Inside a generator's welded frame, a shaft fan 660 across should draw its air through the rotor and stator behind it, not round its own rim. This part parts the two sides. All sizes are from the shaft's axis.

The frame is of 5 mm plate. Inside, its floor is 470 below and its sides 460 to each side. They stand upright to 148 above, then the roof slopes in to a flat 453 above and 237 to each side, with inside bends of radius 8. The fan's blades run from a radius of 200 to 328. For service the rotor, 514 across, has to pass through toward the fan's end once the fan is out in the open. A sensor cable 4 thick crosses at 410 to one side and 60 below, in a grommet for a 12 hole. 40 a year.

One flat plate across the whole frame closes every way round the fan except the one in the middle. It is S235, 5 thick like the frame's skin so that the two weld well together, and laser-cut in one go with its holes.

The bore has two masters. It must pass the 514 rotor, and it should cover as much of the fan's rim as it can. At 530 the rotor has 8 all round, enough to thread it through on a hoist, and the plate still covers the outer 65 of the fan's radius.

The outline follows the frame's inside, so it can be welded to sides, roof and floor and stiffens them as well. Its two top corners are rounded to 10 and clear the roof's bends. The 12 hole for the grommet lies outside the fan's rim, so the cable stays away from the blades.

CAD program (CadQuery, mm):

```python
"""Air guide. Shrouds the fan, which thus draws its air through the poles and over the windings, and not round its own rim"""

import cadquery as cq

GEN_SHAFT_H = 500
GEN_HALF_W = 465
GEN_TOP = 458
GEN_ROOF_HALF = 240
GEN_EAVES = 150
SKIN_T = 5
RAIL_T = 30
GEN_BOTTOM = RAIL_T - GEN_SHAFT_H
STATOR_BORE = 520
AIR_GUIDE_BORE = STATOR_BORE + 10
GROMMET, GROMMET_AT = (4, 12, 18, 2), (410, -60)  # bore, waist, rim, thickness of the rim


def frame_inside():
    side = GEN_HALF_W - SKIN_T
    edge = [(side, GEN_BOTTOM), (side, GEN_EAVES - 2), (GEN_ROOF_HALF - 3, GEN_TOP - SKIN_T)]
    return edge + [(-x, y) for x, y in edge[::-1]]


guide = (
    cq.Workplane("XY")
    .polyline(frame_inside())
    .close()
    .extrude(SKIN_T)
    .edges("|Z")
    .edges(">Y")
    .fillet(10)
    .faces(">Z")
    .workplane(origin=(0, 0, 0))
    .hole(AIR_GUIDE_BORE)
    .pushPoints([GROMMET_AT])
    .hole(GROMMET[1])
)

result = guide
```
